Two of these contacts take 5 V at up to 2 A from the spring contacts of a charging dock into a small household robot, which docks daily. Measured from the outer top edge of a plastic pad on the robot's back, the contact face must cover the pad's outside, which is 3.5 mm high; a boss for a 2.2 mm screw, which also clamps a ring terminal, stands 7.2 mm further in and 0.25 mm higher, in line with a notch 6 mm wide. Under the pad a recess's ceiling slopes down and inward to a panel 11 mm in, where a slot 3.7 mm wide and 1 mm high, its top 7 mm below the edge, can hold the lower end; 100,000 a year.

One bent strip does the whole job: a hook under the screw, the contact face, a run along the recess's ceiling, and a tail in the panel's slot. Held at both ends, it can't be peeled off by the dock or a claw.

Phosphor bronze is springy and conducts well enough. Over some 11 mm from face to screw, a section of 5.8 × 0.3 mm has about 0.7 mΩ, which loses 1.4 mV at 2 A. Nickel plating keeps the face from tarnishing.

The strip is 5.8 mm wide for the notch, and narrows to 3.6 mm at the tail for the slot. A progressive die cuts and bends it. The inside radii are 0.6 mm, twice the thickness, and the bends lie across the grain so that they don't crack. The screw passes a 2.5 mm hole.

CAD program (FreeCAD, mm):

```python
"""Charging tab. y points out of the robot's back, and z up; the pad's outer top edge lies at y = 70.5, z = -3.9, and the strip's middle at x = 0."""

import math
import FreeCAD as App
import Part
from FreeCAD import Vector

SIDES = (1, -1)
SMALL_CLEAR = 2.5
PANEL_Y, PANEL_T = 59.5, 1.6
RECESS = [(16, -10.9), (21, -11.9), (25, -15.2), (26.9, -20.4), (25.2, -28), (18.6, -34), (10, -36.7), (0, -37.5)]
RECESS_FLARE, RECESS_DEPTH, RECESS_PIVOT = (1.1, 1.21), 12.5, -30
TAB_W = 5.8
TAB_T = 0.3
TAB_TAIL_W = 3.6
TAB_BEND_R = 0.6
TAB_PAD_Y, TAB_HOOK_Z, TAB_STAND, TAB_SHOULDER_Y = 70.5, -3.9, 0.25, 60.5
TAB_SCREW_Y = 63.3
TAB_HOOK_END = 60.3
TAB_SEAT = TAB_HOOK_Z + TAB_STAND


def block(x, y, z):
    """A square block between the ends of three spans."""
    return Part.makeBox(*(abs(b - a) for a, b in (x, y, z)), Vector(min(x), min(y), min(z)))


def sided(side, values):
    return tuple(side * v for v in values)


def tab_path():
    """The middle of a tab's strip as (y, z): its hook, which is screwed down inside, its face, down into the recess, and its tail in the panel's slot."""
    slope = (RECESS_FLARE[1] - 1) * (RECESS[0][1] - RECESS_PIVOT) / RECESS_DEPTH
    clear = TAB_STAND + TAB_T / 2
    face, top, heel = TAB_PAD_Y + clear, TAB_HOOK_Z + clear, RECESS[0][1] - clear
    return [(TAB_HOOK_END, top), (face, top), (face, heel + slope * (face - PANEL_Y)), (PANEL_Y, heel), (PANEL_Y - PANEL_T - 0.6, heel)]


def strip_side(points, radius, offset):
    """The edges of one side of the strip, offset outwards from its middle; all its bends turn the same way."""
    across = Vector(1, 0, 0)
    ways = [(b - a).normalize() for a, b in zip(points, points[1:])]
    r = radius + offset
    edges = []
    last = points[0] + across.cross(ways[0]) * offset
    for corner, u, v in zip(points[1:], ways, ways[1:]):
        inward = (v - u).normalize()
        centre = corner + inward * (radius / math.cos(u.getAngle(v) / 2))
        start = centre + across.cross(u) * r
        end = centre + across.cross(v) * r
        edges.append(Part.LineSegment(last, start).toShape())
        edges.append(Part.Arc(start, centre - inward * r, end).toShape())
        last = end
    edges.append(Part.LineSegment(last, points[-1] + across.cross(ways[-1]) * offset).toShape())
    return edges


points = [Vector(-TAB_W / 2, y, z) for y, z in tab_path()]
bend = TAB_BEND_R + TAB_T / 2
outline = strip_side(points, bend, TAB_T / 2) + strip_side(points, bend, -TAB_T / 2)
# square ends of the hook and the tail
for y, z in (tab_path()[0], tab_path()[-1]):
    outline.append(Part.LineSegment(Vector(-TAB_W / 2, y, z - TAB_T / 2), Vector(-TAB_W / 2, y, z + TAB_T / 2)).toShape())
profile = Part.Face(Part.Wire(Part.sortEdges(outline)[0]))
tab = profile.extrude(Vector(TAB_W, 0, 0))

for s in SIDES:
    tab = tab.cut(block(sided(s, (TAB_TAIL_W / 2, TAB_W)), (0, TAB_SHOULDER_Y), (-20, RECESS[0][1] + 2)))
tab = tab.cut(Part.makeCylinder(SMALL_CLEAR / 2, 3 * TAB_T, Vector(0, TAB_SCREW_Y, TAB_SEAT - TAB_T)))

result = tab
Part.show(result)
```
